A toy robot has hinged rods, in its claw drive and in a rail round its neck. Design the half of the hinge that straddles the other.

All distances count from the hinge pin's axis.

- Hinge pin: smooth, 2.5 mm in diameter and 7 mm long. It must stay put in your piece while the other half turns on it.
- The other half is a tongue 3.4 mm thick with a tip radius of 2.9 mm. Its thicker root starts at 4.3 mm. It stands at 90° to 115° to your piece.
- On your piece's own line comes a cross axle, 4.7 mm over the tips with 1.8 mm arms. It reaches in to 6.1 mm. A flat face lies across it at 14.1 mm.
- The rod loads the hinge with up to 11 N, square to your piece's line.
- Pushed together and pulled apart by hand, dry.

Needed: 150,000 a year.

Two cheeks with a gap of 3.6 mm leave the tongue 0.2 mm of play. The cheeks are rounded to a radius of 2.9 mm, well inside the 4.3 mm where the tongue's root begins, so the hinge swings freely. Their holes pinch the pin by 0.1 mm on two sides and hold it without a head.

Behind the gap, 1.65 mm of solid web separates the hinge from an axle socket 7.95 mm deep. The leg ends at 13.9 mm, just short of the face. A slit through the socket's middle lets the walls spring, so a hand can push the axle in.

The slit is also the weakest place. There the 11 N make about 130 N mm, and with a section modulus of 18 mm³ that is 7 MPa, far below ABS's strength of about 40 MPa. So ABS will do; it is injection moulded, drawn the way of the gap, with slides for socket and pin hole.

The model, in OpenSCAD:

```openscad
/* Fork. */

$fn = 96;

U = 8;  // hole and stud pitch
GAP = 0.1;  // each element stays this far inside its cell of the grid
BARREL_D = 7.2;
AXLE_D = 4.7;
AXLE_ARM = 1.8;
FLANK_PLAY = 0.04;
SOCKET = 8;  // depth of an axle socket
GRIP = 0.1;  // interference of the friction fits; pins and axle holes bear on slit ends or on two sides only, so that a hand can join them
PLAY = 0.2;  // clearance of the kit's running fits
KNUCKLE_LEG = 14;
LEAD_IN = 0.3;

KNUCKLE_D = 5.8;
KNUCKLE_ROOT = 4.3;
TONGUE_T = 3.4;
KNUCKLE_PIN_D = 2.5;

module slot(a, b, w) {
    hull()
        for (p = [a, b])
            translate(p) circle(d = w);
}

module arms(width, d_along, d_across) {
    for (arm = [[0, d_along], [90, d_across]])
        intersection() {
            rotate(arm[0]) square([U, width], center = true);
            circle(d = arm[1]);
        }
}

// Section of an axle hole. It grips two of the axle's tips and springs oval; its flanks carry the torque.
module cross() {
    arms(AXLE_ARM + FLANK_PLAY, AXLE_D - GRIP, AXLE_D + GAP);
}

// Section of a hole that grips a round shank of diameter d on two sides.
module pinching(d) {
    slot([0, -0.15], [0, 0.15], d - GRIP);
}

// Revolves points [distance, radius] about the x axis.
module turned_along(profile) {
    rotate([0, 90, 0])
        rotate_extrude()
            polygon([for (p = profile) [p[1], p[0]]]);
}

module barrel(start, end) {
    r = BARREL_D / 2;
    turned_along([
        [start, 0], [start, r - 0.7], [start + 0.5, r],
        [end - LEAD_IN, r], [end, r - LEAD_IN], [end, 0]
    ]);
}

// Narrows a leg along x, and leaves a ring at its mouth.
module waist(start, end) {
    r = BARREL_D / 2;
    turned_along([
        [start, r + GAP], [start + LEAD_IN, r - 0.25],
        [end - 1.2, r - 0.25], [end - 1, r + GAP]
    ]);
}

module socket(end) {
    depth = SOCKET - GAP / 2;
    translate([end - depth, 0, 0])
        rotate([0, 90, 0])
            linear_extrude(depth + 1) cross();
}

module fork() {
    difference() {
        union() {
            intersection() {
                linear_extrude(U, center = true)
                    slot([0, 0], [KNUCKLE_ROOT + 1, 0], KNUCKLE_D);
                rotate([0, 90, 0])
                    cylinder(h = 4 * U, r = BARREL_D / 2 - GAP / 2, center = true);
            }
            barrel(KNUCKLE_ROOT, KNUCKLE_LEG - GAP);
        }
        waist(7, KNUCKLE_LEG - GAP);
        cube([2 * KNUCKLE_ROOT, U, TONGUE_T + PLAY], center = true);
        linear_extrude(2 * U, center = true) pinching(KNUCKLE_PIN_D);
        socket(KNUCKLE_LEG - GAP);
        rotate([90, 0, 0])
            linear_extrude(2 * U, center = true)
                slot([8.2, 0], [11.6, 0], 1.2);
    }
}

fork();
```
